In a bench air pump this flexible wall seals the chamber and is the only guide for the top of the connecting rod. Heights are from the underside of its clamped rim.

- Rim: lies in a 102 mm recess and is clamped in a 1.6 mm gap. The head above has a groove on a 94.2 mm circle, 1.8 mm deep, 2.8 mm wide at the mouth and 1.6 mm at the bottom.
- Middle: clamped in a 1.6 mm gap between 60 mm discs, round a 42 mm spigot that tapers to 41.4 mm.
- Free between 60 and 88 mm diameter. The middle moves 2.5 mm up and down from level, 1,575 times a minute, and rocks 1.8° each way with the rod.
- A cloth ring, 0.3 mm thick, 48 mm inside and 100 mm outside, takes the tension. It is dished 2.5 mm downward between 60 and 88 mm and must be enclosed on both faces.
- Air from 0.15 bar absolute to 4.4 bar gauge, up to 80 °C.
- 10,000 a year.

The part has to flex, seal at two clamps and hold a cloth in its middle. Neoprene bears warm air and flexing, and moulding it round the cloth bonds the two.

It is 2 mm thick, so each 1.6 mm gap squeezes it by 20%. The cloth lies at mid-thickness with 0.85 mm of rubber on each face. The rubber follows the cloth's 2.5 mm dish, which is the shape at the bottom of the stroke.

A tapered bead on the rim fills the head's groove and keeps the edge from being drawn inward. Toward the centre the section thins from 2 mm at 48 mm diameter to a 0.8 mm lip. The lip centres on the spigot, and the space over it takes less than a third of the rubber that the clamp displaces. The rest bulges outward past the edge of the discs.

CAD program (CadQuery, mm):

```python
"""Diaphragm. Moulded dished, which gives the ply its slack."""

import cadquery as cq

THROAT_R = 44
THROW = 2.5
DISC_D = 60
RETAINER_HUB = 42
DIAPHRAGM_D, DIAPHRAGM_T, PINCHED, PLY_T, PLY_HOLE = 100, 2, 1.6, 0.3, 48
BEAD = [(45.4, -1), (48.8, -1), (47.9, 1.8), (46.3, 1.8)]  # on the diaphragm's rim, and its groove in the head


def turned(*points):
    """The solid that an outline of (radius, z) sweeps round z."""
    return cq.Workplane("XZ").polyline(points).close().revolve(360, (0, 0, 0), (0, 1, 0))


def dished(z):
    """A layer of the diaphragm, z over its underside, as it lies at the bottom of the stroke."""
    return [(PLY_HOLE / 2, z - THROW), (DISC_D / 2, z - THROW), (THROAT_R, z), (DIAPHRAGM_D / 2, z)]


def make_diaphragm_ply():
    return turned(*dished((DIAPHRAGM_T - PLY_T) / 2), *dished((DIAPHRAGM_T + PLY_T) / 2)[::-1])


hub = RETAINER_HUB / 2  # a thin lip centres the retainer and leaves the squeezed rubber room
diaphragm = (
    turned(*dished(0), *dished(DIAPHRAGM_T)[::-1], (hub - 0.1, 0.8 - THROW), (hub - 0.2, -THROW))
    .union(turned(*[(r, z + PINCHED) for r, z in BEAD]))
    .cut(make_diaphragm_ply())
)

result = diaphragm
```
